This part lines a ground glass laboratory joint, sealing it without grease and keeping the glasses from seizing.

Depths run down from the cone's wide ground end, which is zero.

- Cone, inside the part: 29.2 mm across at 0, 26.0 mm at 32 mm.
- Socket, outside it: 29.2 mm at its mouth, narrowing 1:10 for 32 mm. The mouth lies no deeper than 15 mm.
- Above the mouth, stay within a 42 mm circle.
- Seal after a 20 N axial push. Vacuum then adds 68 N.
- Without vacuum, stay sealed under a side moment of 0.4 N·m.
- A gloved hand twists the part free with up to 1 N·m.
- Service is at -78 to 200 °C, in acetone, acids, alkalis and bleach, with steam sterilising at 121 °C.
- Make 5,000 a year, with special tooling under 2,000 euros.

Solvents and 200 °C point to PTFE. It cannot be injection moulded, so the part is turned from tube in one chucking.

The wall is 0.4 mm thick. Two ribs, 0.15 mm high, turn a light push into narrow bands of high pressure. Together they put the socket's mouth at 0.55 / 0.05 = 11 mm depth. Glass backs both sides from 11 to 32 mm; the ribs sit at 13.5 and 27.5 mm. Their 14 mm spacing resists the side moment. Crests 0.8 mm wide, equally loaded, stay below yield under vacuum at room temperature.

A knurled collar, 37 mm across and 5 mm high, gives gloves a hold. It ends 6 mm above the socket, so the taper takes all the load. Its bore lies on the crest line and steadies the cone. A 1.5 mm radius eases it into the wall. The narrow edge thins to 0.25 mm to enter without catching.

CAD program (CadQuery, mm):

```python
"""Sleeve, standing on its narrow end at z = 0; the brief's depths are 40 - z."""

from math import pi, radians, tan
import cadquery as cq

JOINT_D = 29.2
TAPER = 1 / 10  # on the diameter
SLOPE = TAPER / 2
HEIGHT = 40
WALL = 0.4
LEAD_IN = 0.5
TIP_LEAD, TIP_LAND = 0.5, 0.25  # leads the thin edge into the socket
COLLAR_D = 37
COLLAR_HEIGHT = 5
COLLAR_Z = HEIGHT - COLLAR_HEIGHT
COLLAR_CHAMFER = 0.5
ROOT_RADIUS = 1.5  # keeps the wall from tearing at the collar
KNURL_PITCH = 1  # straight 90 degree knurl, pressed short of full depth
KNURL_DEPTH = 0.3
KNURL_TEETH = round(pi * COLLAR_D / KNURL_PITCH)
RIB_LEVELS = (12.5, 26.5)
RIB_HEIGHT = 0.15
RIB_CREST = 0.8
RIB_FLANK = 30  # degrees
RUN_OUT_Z = COLLAR_Z - RIB_HEIGHT / SLOPE  # from here the bore runs straight up into the collar's seat


def seat_radius(z):
    """The seated glass cone, at z above the narrow end."""
    return JOINT_D / 2 - SLOPE * (HEIGHT - z)


def bore_radius(z):
    """The relieved bore beside the ribs."""
    return seat_radius(z) + RIB_HEIGHT


def outer_radius(z):
    """The face that seats in the glass socket."""
    return bore_radius(z) + WALL


def rib_corners(level):
    """Radius and height of each corner of a rib, from the top down."""
    crest = RIB_CREST / 2
    foot = crest + RIB_HEIGHT / tan(radians(RIB_FLANK))
    corners = (bore_radius, foot), (seat_radius, crest), (seat_radius, -crest), (bore_radius, -foot)
    return [(radius(level + up), level + up) for radius, up in corners]


# Sealing ribs
ribs = [corner for level in reversed(RIB_LEVELS) for corner in rib_corners(level)]

# Tapered wall, and the grip collar whose seat steadies the cone's wide end
sleeve = (
    cq.Workplane("XZ")
    .polyline(
        [
            (bore_radius(0), 0),
            (bore_radius(0) + TIP_LAND, 0),
            (outer_radius(TIP_LEAD), TIP_LEAD),
            (outer_radius(COLLAR_Z), COLLAR_Z),
            (COLLAR_D / 2, COLLAR_Z),
            (COLLAR_D / 2, HEIGHT),
            (seat_radius(HEIGHT), HEIGHT),
            (seat_radius(COLLAR_Z), COLLAR_Z),
            (bore_radius(RUN_OUT_Z), RUN_OUT_Z),
            *ribs,
        ]
    )
    .close()
    .revolve(360, (0, 0), (0, 1))
)

# Root of the collar, on the inner edge of its underside
sleeve = (
    sleeve.faces("|Z")
    .faces(">Z[1]")
    .edges(cq.selectors.RadiusNthSelector(0))
    .fillet(ROOT_RADIUS)
)

# Lead-in for the glass cone, and the collar's top edge
sleeve = sleeve.faces(">Z").edges(cq.selectors.RadiusNthSelector(0)).chamfer(LEAD_IN)
sleeve = sleeve.faces(">Z").edges(cq.selectors.RadiusNthSelector(-1)).chamfer(COLLAR_CHAMFER)

# Knurl
knurl = (
    cq.Workplane("XY", origin=(0, 0, COLLAR_Z))
    .polarArray(COLLAR_D / 2, 0, 360, KNURL_TEETH)
    .polygon(4, 2 * KNURL_DEPTH)
    .extrude(COLLAR_HEIGHT)
)

result = sleeve.cut(knurl)
```
